Above a fire monitor's barrel this part carries a 3 kg camera head and houses the head's pan motor and the nozzle's actuator. Distances run forward from the elevation axis and up from the barrel's axis: two 30 mm posts with M12 × 1 studs 6 mm long end 109.5 mm up, at 120 and 178 mm. The actuator has a 62 mm cap behind 107 mm, centred 141 mm up and held by two M4 screws 44 mm apart at that height, and a 22 mm tube 130 mm long, 127 mm up, whose 12 mm rod leaves in front, pushing with up to 900 N. The head's lid rests 164.2 mm up on a teardrop foot, 60 mm wide round 228 mm and 47 mm wide round 131 mm; its motor, 30 mm wide, hangs from 146 to 196 mm, down to 139 mm. Two M12 cable glands and an M8 probe also enter. A moving arm passes at 264 mm, and hose water must stay out; 40 a year.

Everything inside lies along one line, so I turn the body from 6061-T6 bar and mill it afterwards. It runs from 107 to 262 mm and stops short of the arm.

The lid's foot sets the diameter. With the axis 141 mm up, the lid's flat lies 23.2 mm above it, and a 76 mm body is 2 × √(38² − 23.2²) = 60.2 mm wide there. Toward the rear it tapers to 64 mm, which follows the narrowing foot and still covers the actuator's cap.

A milled room, 102 × 40 mm, takes the pan motor. Solid rims round it carry the lid's four M4 screws and the seal. The actuator's tube slides into a 22.5 mm bore from behind, and a smaller bore in front holds the rod's seal.

Flats milled on the round body give posts, glands and probe square seats. At 120 mm the body is slim, so the rear post bears only on a strip 18 mm wide; the front post bears all round. A blind hole for a 6 mm stud would leave only 0.25 mm of wall under the actuator's bore, so both post holes run through into it. I set the studs in thread sealant, which keeps the hose water out, and have the bore wiped clean before the actuator slides in. A post that has been unscrewed is cleaned and sealed afresh.

The model, in build123d:

```python
"""Head beam. z runs forward from the elevation axis; y runs up from the beam's own axis, which lies BEAM_Z above the barrel's."""

import math
from functools import cache
from build123d import *

PITCH = {3: 0.5, 4: 0.7, 5: 0.8, 6: 1.0, 8: 1.25, 10: 1.5, 12: 1.75}
FLANGE_GASKET = 0.8
SADDLES = (120, 178)
BEAM, BEAM_Z, BEAM_R, BEAM_NOSE, BEAM_FOOT, LID_Z = (107, 262), 141, (32, 38), 12, 109.5, 165  # a round body that tapers to the rear; its lid lies on a flat
BEAM_ROOM = (138, 240, -20, 20, 10)
BEAM_FLOOR = 120
ROD_Z = 127
PROBE = (-19, 128)
LID_SCREWS = [(-r, side * y) for r, y in ((123, 11), (248, 13)) for side in (-1, 1)]
HEAD_AT = 218
X, Y, Z = Vector(1, 0, 0), Vector(0, 1, 0), Vector(0, 0, 1)
BASE = (Align.CENTER, Align.CENTER, Align.MIN)
UNDER = (Align.CENTER, Align.CENTER, Align.MAX)


def along(point, way, x=None):
    """A place whose z points that way."""
    way = Vector(way)
    return Location(Plane(point, x_dir=x or (Y if abs(way.normalized().X) > 0.9 else X - way * (way.X / way.length**2)), z_dir=way))


def outline(corners):
    """A face through corners (x, y) or (x, y, radius)."""
    points, arcs = [Vector(c[0], c[1]) for c in corners], []
    for k, corner in enumerate(corners):
        here = points[k]
        back, on = (points[k - 1] - here).normalized(), (points[(k + 1) % len(points)] - here).normalized()
        half, radius = math.acos(back.dot(on)) / 2, corner[2] if len(corner) > 2 else 0
        leg = radius / math.tan(half)
        arcs.append((here + back * leg, here + (back + on).normalized() * (radius / math.sin(half) - radius) if radius else None, here + on * leg))
    edges = []
    for (start, middle, end), following in zip(arcs, arcs[1:] + arcs[:1]):
        if middle is not None:
            edges.append(Edge.make_three_point_arc(start, middle, end))
        if (following[0] - end).length > 1e-6:
            edges.append(Edge.make_line(end, following[0]))
    return Face(Wire(edges))


def panel(x0, x1, y0, y1, radius=0):
    return outline([(x0, y0, radius), (x1, y0, radius), (x1, y1, radius), (x0, y1, radius)])


def holes(spots, d, depth):
    """Holes in the part at hand, each down from its place."""
    with Locations(*spots):
        Cylinder(d / 2, depth, align=UNDER, mode=Mode.SUBTRACT)


def tapped(spots, d, depth):
    """Blind threads, drilled three pitches deeper."""
    holes(spots, d, depth)
    holes(spots, round(d - PITCH[d], 1), depth + 3 * PITCH[d])


def on_face(points, z, way=1):
    return [along((x, y, z), Z * way) for x, y in points]


POST_D = 30
BEAM_BODY = [(0, BEAM[0]), (BEAM_R[0], BEAM[0], 1.5), (BEAM_R[1], HEAD_AT - 8, 200), (BEAM_R[1], BEAM[1], BEAM_NOSE), (0, BEAM[1])]
BEAM_FLAT = LID_Z - FLANGE_GASKET - BEAM_Z
ACTUATOR_D = 22
ACTUATOR_SCREWS = [(-22, 0), (22, 0)]
BEAM_PORTS, PORT_FACE, PROBE_SINK = [(-226, 147), (-204, 147)], 33.5, 2
ACTUATOR_WAY = BEAM_ROOM[1] - BEAM[0] - 2
SPOT_FACES = [along((-PORT_FACE, z - BEAM_Z, -x), -X) for x, z in BEAM_PORTS]
POST_SEATS = [along((0, BEAM_FOOT - BEAM_Z, r), -Y) for r in SADDLES]
PROBE_SEAT = Pos(-PROBE[0], PROBE[1] - BEAM_Z, BEAM[1] - PROBE_SINK)


@cache
def make_head_beam():
    top = Plane((0, BEAM_FLAT, 0), x_dir=Z, z_dir=Y)
    with BuildPart() as part:
        revolve(Plane.XZ * outline(BEAM_BODY))
        split(bisect_by=top, keep=Keep.BOTTOM)
        extrude(top * panel(*BEAM_ROOM), BEAM_FLAT + BEAM_Z - BEAM_FLOOR, dir=-Y, mode=Mode.SUBTRACT)
        tapped([along((-y, BEAM_FLAT, -x), Y) for x, y in LID_SCREWS], 4, 9)
        for seats, d in (POST_SEATS, POST_D + 1), (SPOT_FACES, 20), ([PROBE_SEAT], 14):  # spot faces
            holes([seat * Rot(180, 0, 0) for seat in seats], d, 10)
        holes(POST_SEATS, 12, 12)  # M12 x 1, through into the actuator's bore: the studs go in with thread sealant
        holes(SPOT_FACES, 12, PORT_FACE - 10)  # M12 x 1.5
        tapped([PROBE_SEAT], 8, 26)
        holes([along((0, ROD_Z - BEAM_Z, BEAM[0]), -Z)], ACTUATOR_D + 0.5, ACTUATOR_WAY)
        with Locations((0, ROD_Z - BEAM_Z, BEAM[0] + ACTUATOR_WAY)):  # the drill's point
            Cone((ACTUATOR_D + 0.5) / 2, 0, 0.3 * (ACTUATOR_D + 0.5), align=BASE, mode=Mode.SUBTRACT)
        holes([Pos(0, ROD_Z - BEAM_Z, BEAM[1])], 19, BEAM[1] - BEAM[0] - ACTUATOR_WAY)  # the rod's seal
        tapped(on_face(ACTUATOR_SCREWS, BEAM[0], -1), 4, 11)
    return part.part


result = make_head_beam()
```
